- Closes the back of a robot joint's motor, holds the shaft's rear bearing and carries the brake.
- Datum: the housing's rear face; positions run backward.
- Housing: 72 mm outside, 60 mm bore, M3 threads on a 66 mm circle at 45°, 90°, 135°, 225°, 270° and 315°.
- Bearing: 32 mm outside, from -2 to 5, pushed forward by a wave spring 1.5 mm long behind it.
- Brake: 50 mm across, its face at 8, with a 26 mm spigot 1 mm high and three M3 screws on a 43 mm circle from 0°. It reacts 0.8 N m.
- Encoder cap: 52 mm bore, its flange at 4, with open notches 8 mm wide at 90° and 270° for screw heads. Its four screws go through to the housing at 45°, 135°, 225° and 315°. The motor must stay closed with the cap off.
- Three 1.8 mm motor leads leave side by side at 180°, 28.8 mm from the axis.
- 400 a year.

What matters here is that housing, bearing, brake and encoder cap share one axis. Loads are small, so the plate is turned from 6061 bar in two chuckings, and only holes and a notch are left for the mill.

In front, a spigot 2 mm high enters the housing's 60 mm bore. The bearing seat opens on the same side, so both can be turned in one chucking. It is 8.5 mm deep: 7 for the bearing and 1.5 for the spring, which rests on a 1.5 mm lip. The lip's 26 mm bore also centres the brake from behind.

The rim is 4 mm thick. Behind it a boss of 52 mm, 4 mm high, centres the cap. Of the six holes in the rim, four are shared with the cap. The two at 90° and 270° take screws of the plate's own, so the motor stays shut when the cap comes off.

An open notch 6 mm wide lets the leads pass. It begins 25.5 mm from the axis, just outside the brake.

CAD program (build123d, mm):

```python
"""Medium rear plate. Z points forward, and the housing's rear face lies at Z = -33."""

import math
from functools import cache
from build123d import *

RATIO, EFFICIENCY = 100, 0.7  # gear ratio, and the share of the motor's torque that gear, seals and bearings pass
FIT = 0.03
GLUE = 0.06
LEAD_IN = 0.5
THREAD = {  # pitch, clearance hole, head diameter, key, length of thread in a blind hole
    2: (0.4, 2.4, 3.8, 1.5, 5), 2.5: (0.45, 2.9, 4.5, 2, 6), 3: (0.5, 3.4, 5.5, 2.5, 7), 4: (0.7, 4.5, 7, 3, 8), 5: (0.8, 5.5, 8.5, 4, 10), 6: (1, 6.6, 10, 5, 10)}
BOLTS = 8
BOLT_START = 22.5
DRIVE_SIZES = {  # large, medium, small
    "name": ("Large", "Medium", "Small"),
    "gear_mean": (140, 64, 51), "peak": (204, 107, 70),  # N m that the gear bears on average and in starts and stops
    "motor_torque": (1.5, 0.8, 0.5), "watts": (470, 250, 160), "brake_torque": (1.5, 0.8, 0.4),
    "flange_d": (99, 88, 73), "flange_pc": (92, 81, 67), "bolt": (4, 4, 3), "flange_screw": (40, 35, 30), "ring_screw": (18, 16, 12),
    "housing_d": (84, 72, 60), "front": (5, 5, 4), "plate_bolt": (3, 3, 2.5), "plate_rim": (4, 4, 3), "plate_screw": (12, 12, 10),
    "stator_d": (72, 60, 50), "stator_bore": (51, 36, 30), "stack": (20, 14, 12), "end_turn": (3, 4, 4),
    "bearing": (6805, 6804, 6803), "journal": (25, 20, 17), "bearing_d": (37, 32, 26), "bearing_w": (7, 7, 5), "race_d": (28.8, 23.8, 19.9),
    "seal_d": (32, 26, 23), "seal_w": (4, 4, 3), "shoulder": (28, 23, 19.5), "tube_d": (17, 15, 12),
    "tube_bearing": (6704, 6703, 6702), "code_hub": (20, 17, 15), "tube_bearing_d": (27, 23, 21), "tube_seal_d": (23, 21, 18), "code_d": (28, 25, 23),
    "gear_size": (25, 20, 17), "gear_d": (85, 70, 60), "gear_pc": (75, 62, 54), "gear_bolt": (4, 3, 3), "gear_screw": (16, 14, 12),
    "gear_l": (34, 29, 26.5), "spline_w": (10, 7.5, 6.5), "cup_d": (62.5, 50, 42.5), "boss_h": (7, 6, 6),  # the full-length cup
    "roller_d": (79, 66, 56), "ring_bore": (66, 54, 45), "ring_h": (12, 10.5, 8), "static_kn": (20, 14, 7),  # it bears 790, 460 and 195 N m of tilt
    "hub_d": (41, 35, 28), "hub_pc": (32, 27, 21), "hub_bolt": (5, 4, 3), "pin_d": (4, 3, 2.5),
    "sensor_d": (83, 72, 60), "rim_pc": (71, 60, 49.5), "rim_bore": (59, 48, 38), "web_t": (1.4, 1, 1),  # 56 MPa of shear in the web at peak torque
    "brake_d": (58, 50, 42), "brake_w": (14, 14, 13), "brake_pc": (51, 43, 36), "brake_screw": (20, 20, 18),
    "board_d": (70, 70, 58), "board_hole": (16, 16, 12), "post_pc": (44, 44, 36),
    "stator_g": (295, 175, 115), "rotor_g": (195, 65, 40), "spline_g": (190, 110, 75), "flexspline_g": (100, 60, 40), "generator_g": (130, 70, 40),
    "outer_ring_g": (245, 200, 100), "inner_ring_g": (205, 145, 100), "brake_g": (200, 150, 100), "bridge_g": (1.2, 0.7, 0.4),
}
LEAD_ROOM = 2
SPIGOT = 2
SPRING_ROOM = 1.5
PLATE_LIP = 1.5
LEAD_NOTCH = 6
RIM_T = 8
HUB_T = 6
CAP_DEPTH = 8
CAP_FLOOR = 6
HEAD_SEAT = 1
BOARD_GAP = 3
POSTS = 3
PLATE_BOLTS = 4
PLATE_START = 45
KEEPERS = 2
KEEPER_START = 90


class Drive:
    """One size of drive, with the levels along its axis."""

    def __init__(self, column):
        self.__dict__.update({key: row[column] for key, row in DRIVE_SIZES.items()})
        self.rated = round(self.motor_torque * RATIO * EFFICIENCY)
        self.bearing_z = self.front - self.seal_w - 0.5
        self.wall_z = self.bearing_z - self.bearing_w
        self.stack_z = self.wall_z - 0.5 - self.end_turn
        self.plate_z = self.stack_z - self.stack - self.end_turn - LEAD_ROOM
        self.rear_z = self.plate_z - SPIGOT
        self.brake_z = self.plate_z - self.bearing_w - SPRING_ROOM - PLATE_LIP
        self.encoder_z = self.brake_z - self.brake_w
        self.shaft_z = self.encoder_z - 3.5
        self.head_z = self.encoder_z - CAP_DEPTH - HEAD_SEAT
        self.cap_z = self.encoder_z - CAP_DEPTH - CAP_FLOOR
        self.set_z = self.encoder_z - CAP_DEPTH
        self.board_z = self.cap_z - BOARD_GAP
        self.groove_z = self.wall_z - 2
        self.rim_z = self.rear_z - self.plate_rim
        self.spline_z = self.front + self.spline_w
        self.gear_thread = self.gear_screw - self.spline_w + 1.5
        self.ring_z = self.spline_z + self.gear_bolt + 0.5 + SPIGOT
        self.flange_z = self.ring_z + self.ring_h
        self.cup_z = self.front + self.gear_l
        self.output_z = self.cup_z + RIM_T
        self.plate_pc = (self.housing_d + self.stator_d) / 2
        self.boss_d = self.brake_d + 2
        self.head_d = self.code_d + 9
        self.pilot_d = self.rim_bore + 4
        self.shaft_bore = self.tube_d + 1
        self.generator_bore = self.journal - 1.5
        self.flats = self.journal - 1.5
        self.encoder_bore = self.journal - 2
        self.tube_l = self.cup_z + HUB_T - 1 - self.cap_z


LARGE, MEDIUM, SMALL = (Drive(column) for column in range(3))


def broken(points):
    """An outline of (radius, z), in which a third figure chamfers that corner."""
    out = []
    for k, (r, z, *size) in enumerate(points):
        for other in (points[k - 1], points[(k + 1) % len(points)]) if size else ():
            share = size[0] / math.dist(other[:2], (r, z))
            out.append((r + (other[0] - r) * share, z + (other[1] - z) * share))
        out += [] if size else [(r, z)]
    return out


def profile(points):
    """A half section, to revolve about Z."""
    return Face(Wire.make_polygon([(r, 0, z) for r, z in broken(points)]))


def ring(bore, outside, z0, z1, edge=0.0, mouth=0.0):
    """The half section of a ring, with chamfers on its outer edges and on its bore."""
    edge, mouth = ([size] if size else [] for size in (edge, mouth))
    return profile([(bore / 2, z0, *mouth), (outside / 2, z0, *edge), (outside / 2, z1, *edge), (bore / 2, z1, *mouth)])


def spun(section):
    return Solid.revolve(section, 360, Axis.Z)


def through(diameter, depth):
    return spun(ring(0, diameter, -depth, 0.5))


FLIPPED = Rot(180, 0, 0)


def circle_of(diameter, z, count=BOLTS, start=BOLT_START, turn=Location()):
    return [Rot(0, 0, start + 360 * k / count) * Pos(diameter / 2, 0, z) * turn for k in range(count)]


def keepers(d, z):
    return circle_of(d.plate_pc, z, KEEPERS, KEEPER_START, FLIPPED)


def plate_outline(d):
    spigot, rim, boss, floor = (d.stator_d - GLUE) / 2, d.housing_d / 2 - 0.2, (d.boss_d - FIT) / 2, d.brake_z + PLATE_LIP
    return [(spigot, d.plate_z, LEAD_IN), (spigot, d.rear_z), (rim, d.rear_z, 0.3), (rim, d.rim_z, 0.3), (boss, d.rim_z), (boss, d.brake_z, LEAD_IN),
            (d.seal_d / 2, d.brake_z, 0.3), (d.seal_d / 2, floor), ((d.bearing_d + FIT) / 2, floor), ((d.bearing_d + FIT) / 2, d.plate_z, LEAD_IN)]


def notch_r(d):
    """The middle of the round end of the notch for the motor's leads."""
    return d.brake_d / 2 + 0.5 + LEAD_NOTCH / 2


@cache
def rear_plate(d):
    """Holds the rear bearing with its wave spring, and carries the brake and the encoder cap."""
    with BuildPart() as part:
        revolve(profile(plate_outline(d)), Axis.Z)
        with Locations(circle_of(d.plate_pc, d.rear_z, PLATE_BOLTS, PLATE_START) + keepers(d, d.rim_z)):
            add(through(THREAD[d.plate_bolt][1], d.plate_rim + 0.5), mode=Mode.SUBTRACT)
        with Locations(circle_of(d.brake_pc, d.plate_z, POSTS, 0)):
            add(through(d.plate_bolt, d.plate_z - d.brake_z + 0.5), mode=Mode.SUBTRACT)
        with BuildSketch(Plane.XY.offset(d.plate_z)):
            with Locations((-notch_r(d) - 10, 0)):
                SlotCenterToCenter(20, LEAD_NOTCH)
        extrude(amount=d.brake_z - d.plate_z, mode=Mode.SUBTRACT)
    return part.part


result = rear_plate(MEDIUM)
```
